Behind the seat of a one-person aircraft, a small backup battery and two fuse holders need a base that also closes the top of the frame.

1. It lies between two keels whose inner faces are 177.5 mm apart and whose top edges are at z 610, from x 260 to x 433.5. A bulkhead stands at x 433.5. The top must be flush with the keels. With them and the frame's other closing plates it forms the box that carries the aircraft's loads.
2. The battery (0.38 kg) is centred at x 340, y 0, with two M6 screws 97 mm apart along x.
3. The fuse holders (35 g each) are centred at x 340, y ±60, each with two M6 screws 57 mm apart along x.
4. All screws are driven from above through a hatch. Nobody can reach underneath.
5. The units must stay put at 9 g.
6. Yearly need: 30.

The units load this flat plate little: at 9 g the battery pulls with only 0.38 × 88 = 33 N. As the top of the frame it also takes part of the frame's bending and twist, in the plane of the sheet. Held at the keels, 2 mm sheet buckles at about 3.6 × 70,000 × (2 / 177.5)² = 32 MPa; the frame's stress here is not worked out yet, and must be shown to stay below that before the plate is made. What matters is closing the frame and holding threads that can be used from one side.

I cut it by laser from 2 mm 5052-H32, 173.5 by 177.5 mm, so that it fills the space between the keels and reaches the bulkhead. Its three edges there are welded.

A 2 mm sheet is too thin for a useful M6 thread, and a loose nut could not be held from below. The six holes are therefore 9 mm, for blind rivet nuts set from above. The fuse holders' holes keep 28.75 mm from their centres to the keels, clear of the welds. There are no flanges, as the keels and bulkhead already stiffen three edges.

CAD program (CadQuery, mm):

```python
"""Step. x and y are the brief's; z = 0 is the plate's underside, at the brief's z 608."""

import math
import cadquery as cq


def sin(a):
    return math.sin(math.radians(a))


def cos(a):
    return math.cos(math.radians(a))


SILL_START, SILL_SLOPE = (-1450, 786), 6
SILL = [(1240, 0), (56, 660), (50, 0), (65, 180), (420, 0)]
DECK_T = 1.5


def sill_ends():
    ends = [0]
    for size, radius in SILL:
        ends.append(ends[-1] + (math.radians(size) * radius if radius else size))
    return ends


def sill_at(s, off=0):
    """x, z and heading at s along the bent line that SILL describes; off is to its left, seen with x to the right and z up."""
    (x, z), heading = SILL_START, -SILL_SLOPE
    for (_, radius), a, b in zip(SILL, sill_ends(), sill_ends()[1:]):
        run = min(max(s - a, 0), b - a)
        turn = math.degrees(run / radius) if radius else 0
        chord = 2 * radius * sin(turn / 2) if radius else run
        x, z, heading = x + chord * cos(heading + turn / 2), z + chord * sin(heading + turn / 2), heading + turn
    return x - off * sin(heading), z + off * cos(heading), heading


SIDES = (-1, 1)  # left, right
SHEET = 2.5
PANEL = 2
HOOP_S = sill_ends()[3] + math.radians(90 + SILL_SLOPE - SILL[1][0]) * SILL[3][1]  # where that line stands upright; the bulkhead's front face is DECK_T behind it
KEEL_Y = 90
HOOP_X = sill_at(HOOP_S, -DECK_T)[0]
KEEL_RISES = (-790, 260)
PACK_EAR = 17
NUT_HOLE = 9
BOX_L = 80
BACKUP_X = 340
FUSE_Y = 60
FUSE_L = 40
STRAP_W = 2 * KEEL_Y - SHEET
BACKUP_BOLTS = [(BACKUP_X + end * (BOX_L + PACK_EAR) / 2, 0) for end in SIDES]
FUSE_BOLTS = [(BACKUP_X + end * (FUSE_L + PACK_EAR) / 2, side * FUSE_Y) for side in SIDES for end in SIDES]

step = (
    cq.Workplane("XY")
    .box(HOOP_X - KEEL_RISES[1], STRAP_W, PANEL, centered=(False, True, False))
    .translate((KEEL_RISES[1], 0, 0))
    .faces(">Z")
    .workplane(origin=(0, 0, 0))
    .pushPoints(BACKUP_BOLTS + FUSE_BOLTS)
    .hole(NUT_HOLE)
)

result = step
```
